- Pivot for a swinging mower blade, at the end of a rotating bar.
- The blade is 4 mm thick with a 20.3 mm hole, and must swing freely after tightening.
- Datum: the bar's lower face, against which the blade runs. The bar is 8 mm thick with a 12.3 mm hole.
- An M12 lock nut, 14.4 mm high, goes on top.
- The blade pulls outward with 6.4 kN at 2,800 rpm and strikes stones.
- Space: 16 mm below the datum, 30 mm above it.
- Changed at a hire depot with spanners. 1,200 a year.

Free swing and a tight nut pull against each other, so the bolt needs a shoulder. It is 20 mm in diameter and 4.4 mm long: the nut clamps the shoulder on the bar, and the 4 mm blade keeps 0.4 mm of play.

The 6.4 kN passes from shoulder to shank at the bar's face. There the shank is still plain, because the thread starts 4 mm further up. On 113 mm² that is 57 MPa in shear. I choose 42CrMo4 for the blows that this figure leaves out. In a sharp corner between shank and shoulder the blows could start a crack that ends with a thrown blade, so that corner has a radius of 0.8 mm.

The bar's hole leaves only 0.15 mm round the shank, and its plain edge would ride on the radius and hold the shoulder about 0.3 mm off the bar. I therefore ask the bar's designer for a 1 mm chamfer at the hole's lower face. It opens the hole to 14.3 mm there, the radius ends at 13.6 mm, and the shoulder seats flat. The bar must always be fitted with its chamfers down.

The shank is 25 mm long; bar and nut take 22.4, so the nut's insert is fully engaged. The head is a 30 mm hexagon, 7 mm high. It overlaps the blade's hole by nearly 5 mm at the flats and ends 11.4 mm below the bar. The bolt is turned from hexagon bar, so the head needs no milling.

CAD program (build123d, mm):

```python
"""Blade bolt."""

from build123d import *

ON_BASE = (Align.CENTER, Align.CENTER, Align.MIN)
HANGING = (Align.CENTER, Align.CENTER, Align.MAX)
HEX_AF = 30
HEX_H = 7
BLADE_T = 4
SWING_PIN, SWING_PLAY, BLADE_BOLT_L = 20, 0.4, 25
BLADE_BOLT_FILLET = 0.8  # a 1 mm chamfer in the bar's hole clears it

shoulder = BLADE_T + SWING_PLAY
with BuildPart() as bolt:
    Cylinder(12 / 2, BLADE_BOLT_L, align=ON_BASE)  # M12
    chamfer(bolt.edges().group_by(Axis.Z)[-1], 1.2)
    Cylinder(SWING_PIN / 2, shoulder, align=HANGING)
    fillet(bolt.edges().filter_by(GeomType.CIRCLE).group_by(Axis.Z)[1].sort_by(SortBy.RADIUS)[0], BLADE_BOLT_FILLET)  # between shank and shoulder
    with BuildSketch(Plane.XY.offset(-shoulder)):
        RegularPolygon(HEX_AF / 2, 6, major_radius=False)
    extrude(amount=-HEX_H)

result = bolt.part
```
